Design the wheel that takes 0.96 N m at stall from a ten-tooth pinion of module 0.4, shift +0.4, at 9 mm centres in a small steering servo. It sits on the upper end of another ten-tooth pinion, of module 0.5 and shift +0.4, and drives it without slip at up to 540 rpm. Measured from the top of the output gear below, the case's ceiling is at 2.1 mm. On the side away from the driving pinion, a 7.2 mm shaft stands 11 mm from the wheel's axis. The gears are greased, and 3,000 wheels are needed a year.

The shaft beside it limits the wheel's radius to 11 − 3.6 = 7.4 mm. With 35 teeth of module 0.4 and a shift of −0.4 it measures 7.24 mm, which leaves 0.16 mm and gives 3.5:1.

The teeth carry 0.96 / 0.007 = 137 N. The face is as wide as the height allows, 1.8 mm with 0.15 mm free on each side, and the steel is 16MnCr5, hobbed and case-hardened.

No key fits round so small a pinion. The wheel has a broached hole with the pinion's own tooth form instead, for teeth shortened to 5.4 mm. It is 0.01 mm tight on their tips, which centres and holds the wheel, and clear at their roots. Ten teeth share the torque. A 120-degree countersink on the underside leads the pinion in.

The wheel's teeth are thinned by 0.015 mm for backlash.

CAD program (CadQuery, mm):

```python
"""Wheel 3. Its underside is z = 0, 0.15 mm above the top of the output gear."""

import math
import cadquery as cq


class Gear:
    def __init__(self, module, teeth, shift, backlash):
        self.module = module
        self.teeth = teeth
        self.shift = shift
        self.backlash = backlash


PRESSURE_ANGLE, SHIFT, BACKLASH = 20, 0.4, 0.015  # only the wheels are thinned
WHEEL_3 = Gear(0.4, 35, -SHIFT, BACKLASH)
PINION_3 = Gear(0.5, 10, SHIFT, 0)
STUB_PRESS, STUB_ROOT_PLAY, STUB_MOUTH, STUB_CONE = 0.01, 0.06, 0.1, 120  # each wheel is pressed on the ground tips of its pinion's shortened teeth
WHEEL_3_T = 1.8


def polar(r, degrees):
    return r * math.cos(math.radians(degrees)), r * math.sin(math.radians(degrees))


def tip_d(gear):
    return gear.module * (gear.teeth + 2 + 2 * gear.shift)


def root_d(gear):
    return gear.module * (gear.teeth - 2.5 + 2 * gear.shift)


def stub_d(gear):
    return tip_d(gear) - 2 * gear.module


def tooth_gaps(gear, thickness, root=None):
    """All gaps of an involute gear, with a tooth on +X."""
    pressure = math.radians(PRESSURE_ANGLE)
    base_r, root_r, out_r = gear.module * gear.teeth / 2 * math.cos(pressure), (root or root_d(gear)) / 2, tip_d(gear) / 2 + 0.02
    half_tooth = (math.pi / 2 + 2 * gear.shift * math.tan(pressure) - gear.backlash / gear.module) / gear.teeth + math.tan(pressure) - pressure

    foot, shares = (0.3, ((0, 0.2, 0.45), (0.45, 0.7, 1))) if gear.teeth < 17 else (0.35, ((0, 0.5, 1),))
    foot_r = root_r + foot * gear.module

    def flank(share, side):
        r = foot_r + share * (out_r - foot_r)
        roll = math.acos(min(base_r / r, 1))
        return polar(r, side * (180 / gear.teeth - math.degrees(half_tooth - math.tan(roll) + roll)))

    gap = cq.Workplane("XY").moveTo(*flank(0, -1)).threePointArc((root_r, 0), flank(0, 1))
    for _, middle, outer in shares:
        gap = gap.threePointArc(flank(middle, 1), flank(outer, 1))
    gap = gap.lineTo(out_r + gear.module, 0).lineTo(*flank(1, -1))
    for inner, middle, _ in reversed(shares):
        gap = gap.threePointArc(flank(middle, -1), flank(inner, -1))
    gap = gap.close().extrude(thickness).val()

    return (
        cq.Workplane("XY")
        .polarArray(0, 180 / gear.teeth, 360, gear.teeth)
        .eachpoint(lambda place: gap.moved(place))
    )


def stub_hole(pinion, thickness):
    """The toothed hole of a wheel: tight on the tips of the stub, close on its flanks and clear of its roots."""
    gaps = tooth_gaps(pinion, thickness, root_d(pinion) + STUB_ROOT_PLAY)
    return cq.Workplane("XY").circle((stub_d(pinion) - STUB_PRESS) / 2).extrude(thickness).cut(gaps)


def stub_lead_in(pinion):
    """The countersink that leads the stub into that hole from below."""
    mouth = stub_d(pinion) + STUB_MOUTH
    depth = mouth / 2 / math.tan(math.radians(STUB_CONE / 2))
    return (
        cq.Workplane("XZ")
        .polyline([(0, 0), (mouth / 2, 0), (0, depth)])
        .close()
        .revolve(360, (0, 0), (0, 1))
    )


result = (
    cq.Workplane("XY")
    .circle(tip_d(WHEEL_3) / 2)
    .extrude(WHEEL_3_T)
    .cut(stub_lead_in(PINION_3))
    .cut(tooth_gaps(WHEEL_3, WHEEL_3_T))
    .cut(stub_hole(PINION_3, WHEEL_3_T))
)
```
